- Ties together the two tubes of a welded floor track and carries the sheet cover over them.
- Datum: the track's centreline (x = 0) and the floor (z = 0); y runs along the track.
- Tubes: inner faces at x = ±290, from z = 40 to 160, with corners of 16 mm radius.
- Cover: underside at z = 287, screwed with M6 at x = ±205. Where two sheets meet on one of these pieces, each has its screws 18 mm from the seam. Elsewhere there is one row or none.
- Carriage shoes run past at |x| = 320 and beyond, above z = 178.
- Load: a person on the cover, 1 kN.
- Indoors, with grinding dust and spatter.
- 1,080 a year, all alike.

One piece has to tie the tubes and hold up the cover, so it is a 6 mm S235 web with its top edge bent over into a lip. It is laser cut and takes one bend.

The web is 580 mm wide and fits between the tubes. It starts at z = 56, where the tube's side becomes flat, so the weld has a straight edge. Above the tubes it widens to 600 mm, still 20 mm short of the shoes.

The lip is 600 mm wide and its flat is 70 mm deep. It has M6 threads at x = ±205 in three rows, 18 mm apart. The outer rows take two sheets at a seam and the middle row takes a single sheet, so one part serves everywhere. Six millimetres gives the M6 six full pitches. A foot loads only part of the lip. With 1 kN on the corner of its free edge, 81 mm from the middle of the web, the load spreads at 45° to about 81 mm of the bend. Bending there is 1,000 x 81 / (81 x 6² / 6) = 167 MPa, under the 235 MPa at which S235 yields.

The model, in build123d:

```python
"""Cross member. Ties the two tubes together; its lip carries the cover."""

import math
from collections import namedtuple
from build123d import *

TUBE_W = 130
TUBE_H = 120
TUBE_R = 16
TUBE_X = 355
TUBE_Z = 40
TUBE_TOP = TUBE_Z + TUBE_H
TUBE_IN = TUBE_X - TUBE_W / 2
SEAT_BAR = 18
SEAT_STOCK = 0.4
SEAT_T = SEAT_BAR - SEAT_STOCK
SEAT_TOP = TUBE_TOP + SEAT_T
MEMBER_T = 6
MEMBER_TOP_W = 600
MEMBER_LIP = 70
MEMBER_SETBACK = 49
COVER_T = 3
COVER_TOP = 290
COVER_SCREW_X = 205
SEAM_SCREW_Y = 18
LEG_WALL = 12
LEG_R = 40
Thread = namedtuple("Thread", "pitch clear head key")
ISO = {3: Thread(0.5, 3.4, 5.5, 2.5), 4: Thread(0.7, 4.5, 7, 3), 5: Thread(0.8, 5.5, 8.5, 4), 6: Thread(1, 6.6, 10, 5), 8: Thread(1.25, 9, 13, 6),
       10: Thread(1.5, 11, 16, 8), 12: Thread(1.75, 13.5, 18, 10), 16: Thread(2, 17.5, 24, 14), 20: Thread(2.5, 22, 30, 17)}
BEND_R = {2: 2, 3: 3, 6: 8, 8: 10, 10: 12, LEG_WALL: LEG_R - LEG_WALL}  # inside radius for each sheet thickness
EDGE_BREAK = 0.3  # chamfer on the cut edges, as the piece is too large to tumble; 0 leaves them as cut
WAYS = {"+X": Vector(1, 0, 0), "-X": Vector(-1, 0, 0), "+Y": Vector(0, 1, 0), "-Y": Vector(0, -1, 0), "+Z": Vector(0, 0, 1), "-Z": Vector(0, 0, -1)}
MIDDLE = (0, 0)
CUT = Mode.SUBTRACT
DRILL_POINT = math.tan(math.radians(31))
Bore = namedtuple("Bore", "side level at d depth kind fine", defaults=(0,))


def point(side, level, at):
    a, b = at
    return Vector(*{"X": (level, a, b), "Y": (a, level, b), "Z": (a, b, level)}[side[-1]])


def facing(side, level, at=MIDDLE):
    return Plane(point(side, level, at), x_dir=WAYS["+Y" if side[-1] == "X" else "+X"], z_dir=WAYS[side])


def row(count, pitch):
    return [(k - (count - 1) / 2) * pitch for k in range(count)]


def bores(kind, side, level, spots, d, depth):
    return [Bore(side, level, at, d, depth, kind) for at in spots]


def tapped_through(side, level, spots, m, t):
    return bores("tap", side, level, spots, m, t + 2.5 * ISO[m].pitch)


def pitch_of(hole):
    return hole.fine or ISO[hole.d].pitch


def drilled(hole):
    """The drill's diameter, and how deep its full diameter goes."""
    if hole.kind == "tap":
        return round((hole.d - pitch_of(hole)) * 20) / 20, hole.depth + 2 * pitch_of(hole)
    return (hole.d - 0.25, hole.depth + 1) if hole.kind == "ream" else (hole.d, hole.depth)


def drill(holes):
    """Drilled, tapped, reamed and flat-bottomed ("sink") holes. Threads stand at their major diameter."""
    tools = []
    for h in holes:
        d, end = drilled(h)
        below = [(d / 2, -h.depth), (d / 2, -end)] if d < h.d else []
        outline = [(0, 0), (h.d / 2, 0), (h.d / 2, -h.depth), *below, (0, -end - (d / 2 * DRILL_POINT if h.kind != "sink" else 0))]
        section = Face(Wire.make_polygon([(x, 0, z) for x, z in outline]))
        tools.append(Solid.revolve(section, 360, Axis.Z).moved(facing(h.side, h.level, h.at).location))
    add(tools, mode=CUT)


def prism(axis, start, end, outline, mode=Mode.ADD):
    """An outline drawn across the axis, extruded from start to end."""
    face = Face(Wire.make_polygon([point(axis, start, at) for at in outline]))
    extrude(face, end - start, dir=WAYS["+" + axis], mode=mode)


def bend_axis(root, angle, t):
    return Axis(root.origin + root.z_dir * (t + BEND_R[t] if angle > 0 else -BEND_R[t]), root.x_dir * math.copysign(1, angle))


def past_bend(root, angle, t):
    """The plane of a flange's underside. root lies on the sheet's underside: x along the bend, y off the edge."""
    axis = bend_axis(root, angle, t)
    spun = lambda v: v.rotate(Axis((0, 0, 0), axis.direction), abs(angle))
    return Plane(axis.position + spun(root.origin - axis.position), x_dir=root.x_dir, z_dir=spun(root.z_dir))


def flange(root, width, angle, t, length, outline=None):
    """A bend and the flange after it, plain or of the given outline. Returns the root for a further bend at its far edge."""
    edge = Face(Wire.make_polygon([root.from_local_coords(p) for p in ((-width / 2, 0, 0), (width / 2, 0, 0), (width / 2, 0, t), (-width / 2, 0, t))]))
    revolve(edge, bend_axis(root, angle, t), abs(angle))
    plane = past_bend(root, angle, t)
    outline = outline or [(-width / 2, 0), (width / 2, 0), (width / 2, length), (-width / 2, length)]
    extrude(Face(Wire.make_polygon([plane.from_local_coords(p) for p in outline])), t, dir=plane.z_dir)
    return Plane(plane.origin + plane.y_dir * length, x_dir=plane.x_dir, z_dir=plane.z_dir)


def break_edges(part, t, size):
    """Chamfers both sides of a sheet's cut faces, which are narrower than its others."""
    if size:
        narrow = {f: 2 * f.area / sum(e.length for e in f.edges()) < t for f in part.faces()}
        cut, sides = ({e for f in narrow if narrow[f] == is_cut for e in f.edges()} for is_cut in (True, False))
        chamfer([e for e in part.edges() if e in cut and e in sides], size)


COVER_Z = COVER_TOP - COVER_T
CROSS_MEMBER_HOLES = tapped_through("+Z", COVER_Z, [(x, y) for x in row(2, 2 * COVER_SCREW_X) for y in row(3, SEAM_SCREW_Y)], 6, MEMBER_T)
edge = EDGE_BREAK

low, top = TUBE_Z + TUBE_R, COVER_Z - MEMBER_T - BEND_R[MEMBER_T]
half = [(TUBE_IN, low), (TUBE_IN, SEAT_TOP), (MEMBER_TOP_W / 2, SEAT_TOP + 10), (MEMBER_TOP_W / 2, top)]
with BuildPart() as part:
    prism("Y", -MEMBER_SETBACK, MEMBER_T - MEMBER_SETBACK, half + [(-x, z) for x, z in reversed(half)])
    flange(Plane((0, -MEMBER_SETBACK, top), x_dir=(-1, 0, 0), z_dir=(0, 1, 0)), MEMBER_TOP_W, 90, MEMBER_T, MEMBER_LIP)
    break_edges(part, MEMBER_T, edge)
    drill(CROSS_MEMBER_HOLES)

result = part.part
```
